Inside a dry cylindrical housing, 143 mm in bore, the electronics must come out in one piece with the end lid. This part carries them. Heights count from the housing's axis.

- Lid: two M5 threads, 18 mm either side of the middle, at +8. Connectors pass through it all round, 52 mm from the axis, and need some 25 mm for their leads. A depth sensor sits in its middle; its 3.5 mm lead runs to the board.
- Depth from the lid: 304 mm.
- Boxes (width × length × height), each with two M3 screws 10 mm further apart than its width: 84 × 76 × 34, 44 × 40 × 24, 62 × 104 × 24, 80 × 60 × 26.
- A 100 × 90 board on four M3 posts, 90 × 80 apart.
- At the far end, at −42, a 40 mm fan with M3 screws at 32 mm pitch. A plastic disc, held by the same screws, rests in the bore.
- The air must circulate along the housing's wall.

20 a year.

A flat sheet with equipment on both faces uses a round housing well, and lets the fan drive air out along one face and back along the other. It is 3 mm 5052, which bends without cracking at a 4 mm inside radius. Three millimetres also holds six turns of M3 thread, so boxes, posts and fan need no nuts.

The sheet's top lies 12 mm below the axis. There the bore is still 140 mm wide, so a 130 mm tray has 5 mm free at each edge.

One end bends up and takes the two M5 screws. Behind it the sheet narrows to a 56 mm neck for 26 mm, past the backs of the connectors. The other end bends down as a 48 mm wide flange with a 37.4 mm hole for the fan. The disc there supports the tip, so the tray doesn't hang from the lid alone.

Two 12 mm holes with grommets lead wires from face to face.

CAD program (build123d, mm):

```python
"""Tray."""

from build123d import *

SHEET = 3  # thickness
TRAY_W, TRAY_L, TRAY_DROP, TRAY_SCREWS = 130, 284, 12, [(-18, 8), (18, 8)]
FAN_PITCH = 32
FAN_BORE = 37.4
FAN_Z = -42
TRAY_LINE = [(SHEET / 2, 20), (SHEET / 2, -TRAY_DROP - SHEET / 2, 4), (TRAY_L, -TRAY_DROP - SHEET / 2, 4), (TRAY_L, FAN_Z - 22)]  # the sheet's middle line (y, z), with the inside radius of each bend
CONTROL_HOLES = (90, 80)
CONTROL_AT = 95
TRAY_UNITS = {"Computer": (195, (84, 76, 34), 1), "Attitude sensor": (258, (44, 40, 24), 1), "Low-voltage converter": (105, (62, 104, 24), -1), "Fibre switch": (215, (80, 60, 26), -1)}
CLEAR = {2.5: 2.9, 3: 3.4, 4: 4.5, 5: 5.5, 6: 6.6, 8: 9, 12: 13.5, 16: 16.5}
X, Y, Z = Vector(1, 0, 0), Vector(0, 1, 0), Vector(0, 0, 1)


def on(point, normal, x_dir=None):
    """A place on a face; its z points out of the face."""
    return Plane(origin=point, z_dir=normal, x_dir=x_dir).location


def outline(points, plane=Plane.XY):
    """A face through the corners (u, v) or (u, v, corner radius)."""
    with BuildSketch() as sketch:
        with BuildLine():
            Polyline(*[p[:2] for p in points], close=True)
        make_face()
        for u, v, r in (p for p in points if len(p) == 3):
            fillet(sketch.vertices().sort_by_distance((u, v, 0))[0], r)
    return plane * sketch.face()


def prism(points, plane, length, mode=Mode.ADD):
    extrude(outline(points, plane), length, dir=plane.z_dir, mode=mode)


def folded(line):
    """Corners of a bent sheet's section, from its middle line."""
    points, flanks = [Vector(p[:2]) for p in line], {1: [], -1: []}
    runs = [(b - a).normalized() for a, b in zip(points, points[1:])]
    for corner, p, before, after in zip(line, points, [runs[0], *runs], [*runs, runs[-1]]):
        left = Z.cross(before + after) / (1 + before.dot(after))
        for side, flank in flanks.items():
            q = p + left * side * SHEET / 2
            flank.append((q.X, q.Y, *[r + SHEET * (side * before.cross(after).Z < 0) for r in corner[2:]]))
    return flanks[1] + flanks[-1][::-1]


def cut_holes(places, profile):
    tool = Solid.revolve(outline([(d / 2, -z) for d, z in profile], Plane.XZ), 360, Axis.Z)
    add([place * tool for place in places], mode=Mode.SUBTRACT)


def drilled(places, d, depth, point=False):
    cut_holes(places, [(0, -1), (d, -1), (d, depth), (0, depth + 0.3 * d * point)])


def threaded(places, m, depth, pitch=None):
    """Threads right through; the pitch is named if it is fine."""
    cut_holes(places, [(0, -1), (m, -1), (m, depth), (0, depth)])


def tray_seat(name):
    distance, _, face = TRAY_UNITS[name]
    return on((0, distance, -TRAY_DROP - SHEET * (face < 0)), Z * face, X)


TRAY_UNIT_SCREWS = [tray_seat(name) * Pos(side * (size[0] / 2 + 5), 0) for name, (_, size, _) in TRAY_UNITS.items() for side in (1, -1)]
CONTROL_POSTS = [Pos(u * CONTROL_HOLES[0] / 2, CONTROL_AT + v * CONTROL_HOLES[1] / 2, -TRAY_DROP) for u in (1, -1) for v in (1, -1)]
GROMMETS, GROMMET_D = [Pos(side * 52, 165, -TRAY_DROP) for side in (1, -1)], 12
GUIDE, FAN_SEAT = on((0, TRAY_L + SHEET / 2, 0), Y, X), Pos(0, -FAN_Z)  # GUIDE is where the plastic disc lies; its y points down
FAN_HOLES = [Pos(u * FAN_PITCH / 2, v * FAN_PITCH / 2) for u in (1, -1) for v in (1, -1)]

with BuildPart() as tray:
    prism(folded(TRAY_LINE), Plane.YZ.offset(-TRAY_W / 2), TRAY_W)
    for side in (1, -1):  # its neck clears the connectors, and the fan's flange the tube
        for corner in (((28, -1), (28, 26), (TRAY_W / 2, 46), (TRAY_W / 2, -1)), ((24, TRAY_L + 2), (24, TRAY_L - 10), (TRAY_W / 2, TRAY_L - 20), (TRAY_W / 2, TRAY_L + 2))):
            prism([(side * x, y) for x, y in corner], Plane.XY.offset(-70), 100, Mode.SUBTRACT)
    drilled([GUIDE * FAN_SEAT], FAN_BORE, SHEET)
    drilled([on((x, 0, z), -Y) for x, z in TRAY_SCREWS], CLEAR[5], SHEET)
    threaded(TRAY_UNIT_SCREWS + CONTROL_POSTS + [GUIDE * FAN_SEAT * hole for hole in FAN_HOLES], 3, SHEET)
    drilled(GROMMETS, GROMMET_D, SHEET)
    drilled([on((0, 0, 1), -Y)], 8, SHEET)  # the depth sensor's lead

result = tray.part
```
